The glass lid of an analytical balance swings up on two fixed pegs and must also pull off them by hand, with about 20 N a peg, for cleaning with ethanol; this part joins lid to pegs and stops the lid at 105 degrees, past upright, so that it stays open. The pegs are 6 mm in diameter and reach 6 mm inward from two plates 156 mm apart. From their axis, the shut lid's underside is 6 mm up and its rear edge 3 mm back, while the rear cover's flat face, which may serve as the stop, is 10 mm forward; the lid weighs 2.7 N, centred 113 mm forward and 7.5 mm up, and 3,000 sets are built a year.

Hook, bonding face and stop can all share one cross-section, so I extrude a strip and saw it to 155.2 mm, 0.4 mm short of the plates at each end. Polycarbonate is tough enough to snap over the pegs again and again.

The bore is 6.2 mm, for easy turning, and its mouth 5.7 mm, so each peg must spread it by 0.3 mm. The 20 N is still to be tested. With the lid shut the mouth faces backwards, and lifting the front cannot unhook it. Near upright it faces down, and the lid pulls off upwards.

A flange 12.3 mm wide is bonded under the glass, flush with its rear edge; it ends 0.7 mm short of the rear cover.

Below the mouth a tail reaches 14.4 mm back. At 105 degrees its lower corner meets the cover 12.2 mm below the axis. The lid's centre is then 36.5 mm behind the pegs, so the tail bears 2.7 x 36.5 / 12.2 = 8 N, spread along the strip.

CAD program (CadQuery, mm):

```python
"""Lid hinge. A snap hook along the lid's rear edge; its tail meets the rear cover"""

from math import cos, radians, sin
import cadquery as cq

CEILING = 355
RAIL_X = 80
WALL_BACK = 130
HINGE_Y, HINGE_Z, HINGE_R, HINGE_T, PEG_D, LID_ANGLE, REAR_T = 142, 349, 5, 2, 6, 105, 2
HOOK_SNAP = 0.3
TAIL_Z = -6.5
HEAD_X = RAIL_X - HINGE_T

gap, top, turn = HINGE_Y - WALL_BACK - REAR_T, CEILING - HINGE_Z, radians(LID_ANGLE)
tail = (-TAIL_Z * sin(turn) - gap) / cos(turn)

profile = [
    (-3, -4), (1, TAIL_Z), (tail, TAIL_Z), (tail, -2), (3, -2), (3, top),
    (0.7 - gap, top), (0.7 - gap, top - 2), (-HINGE_R, 2), (-HINGE_R, 0),
]
hook = cq.Workplane("YZ").polyline(profile).close().extrude(HEAD_X - 0.4, both=True)
bore = cq.Workplane("YZ").circle(PEG_D / 2 + 0.1).extrude(HEAD_X, both=True)
mouth = cq.Workplane("YZ").rect(20, PEG_D - HOOK_SNAP, centered=(False, True)).extrude(HEAD_X, both=True)

hinge = (
    cq.Workplane("YZ")
    .circle(HINGE_R)
    .extrude(HEAD_X - 0.4, both=True)
    .union(hook)
    .cut(bore)
    .cut(mouth)
)

result = hinge
```
